Each joint of a lamp arm turns on one of these, eight to a lamp and 160,000 a year. From the joint's middle plane outward, both sides have bearings with a 5 mm bore up to 11 mm, then a steel plate with a 5 mm hole from 11 to 13 mm. On one side a pack of disc springs follows, 5.2 mm inside, 15 mm outside and 2.5 mm high when fitted. On the other an M4 lock nut, 5 mm high, sits on the plate. Covers leave 20.4 mm to each side. The clamping force is 350 N and is reset as the faces wear. Across the axis the pivot carries up to 800 N, half at each plate. The bearings turn on this part, and must never run on a thread.

A thread inside a bearing would chew it, so this is a shoulder bolt: a plain 4.94 mm shank with a smaller M4 end. C10C steel, cold headed, rolled and zinc plated, is the cheap way to make 160,000.

The shank is 27.7 mm long under the head. It passes the springs, the near plate and both bearings, and ends 1.2 mm inside the far plate. So both plates hold plain steel, at 400 / (4.94 × 1.2) = 67 MPa on the shorter seat. The last 0.8 mm of that plate is left free, and lets the nut move up as the faces wear.

A 3 mm undercut, 1 mm long, lets the nut run up to the shoulder. It is the weakest section in tension, with 350 N / 7.1 mm² = 50 MPa. The whole shank is 35 mm long, which leaves 1.5 mm, two threads, beyond the nut. The head, 9.5 mm across and 2.8 mm high with a 3 mm hexagon socket, stays under the cover.

CAD program (CadQuery, mm):

```python
"""Pivot bolt. z = 0 is under the head, 15.5 mm from the joint's middle plane; the shank runs toward -z."""

import math

import cadquery as cq

PIVOT_D = 5
PIVOT_PLAY = 0.06
PIVOT_LONG = 35
BOLT_HEAD = (9.5, 2.8)
BOLT_KEY = (3, 2)
BOLT_END = 7.3
END_D = 4
END_PITCH = 0.7
UNDERCUT = (3, 1)


def turned(*profile):
    """The profile (r, z) revolved about z."""
    return cq.Workplane("XZ").polyline(profile).close().revolve(360, (0, 0, 0), (0, 1, 0))


def bolt_profile(long, end, neck):
    """end, neck: the diameters of the threaded end and of the undercut that lets the nut run up to the shoulder."""
    (head, high), r, shoulder, blank = BOLT_HEAD, (PIVOT_D - PIVOT_PLAY) / 2, BOLT_END - long, (END_D - 0.65 * END_PITCH) / 2
    return [(0, -long), (blank - 0.2, -long), (end / 2, 0.4 - long), (end / 2, shoulder - UNDERCUT[1]), (neck / 2, shoulder - UNDERCUT[1]), (neck / 2, shoulder),
            (r, shoulder), (r, 0), (head / 2, 0), (head / 2, high - 1.2), (head / 2 - 1.2, high), (0, high)]


long = PIVOT_LONG

key_r = BOLT_KEY[0] / 2 / math.cos(math.pi / 6)
key = (
    cq.Workplane("XY", origin=(0, 0, BOLT_HEAD[1]))
    .polyline([(key_r * math.cos(i * math.pi / 3), key_r * math.sin(i * math.pi / 3)) for i in range(6)])
    .close()
    .extrude(-BOLT_KEY[1])
)

bolt = turned(*bolt_profile(long, END_D, UNDERCUT[0])).cut(key)

result = bolt
```
